- A robot's lower arm has a round recess at the shoulder, in which the main screws lie. This part closes it against scale and knocks.
- Seat: a flat machined ledge, 198 mm across, round an opening of 166 mm.
- Fixing points: four M4 threads on a 182 mm circle, at 45° to the arm's length.
- On the axis a grease fitting, 33 mm across, stands 6 mm above the ledge. Fitters must reach it without taking anything off.
- The part carries no working load. The recess behind it may get damp, since the reducer has its own seals.
- Its outside shows, and should match the painted arm.
- 300 a year.

With no load and no sealing duty, a flat disc is enough. It is laser-cut from 2 mm DC01 sheet and painted with the arm; a moulded or pressed cover would need a tool that 300 a year hardly repay.

The disc is 196 mm across, so it drops onto the 198 mm ledge with 1 mm to spare all round and overlaps the opening by 15 mm. Four 4.5 mm holes on the 182 mm circle take the M4 screws and leave 4.75 mm of metal to the edge.

A 35 mm hole in the middle lets the grease fitting through with 1 mm of gap. The fitting's top stands 4 mm proud of the sheet, so grease can be renewed with the cover in place. That gap is not sealed, which the brief allows.

The model, in CadQuery:

```python
"""Hub cover."""

import cadquery as cq

CLEAR = {4: 4.5}
HUB_COVER, COVER_SHEET = 196, 2

result = (
    cq.Workplane("XY")
    .circle(HUB_COVER / 2)
    .extrude(COVER_SHEET)
    .faces(">Z")
    .workplane(origin=(0, 0, 0))
    .hole(35)
    .faces(">Z")
    .workplane(origin=(0, 0, 0))
    .polarArray(182 / 2, 45, 360, 4)
    .hole(CLEAR[4])
)
```
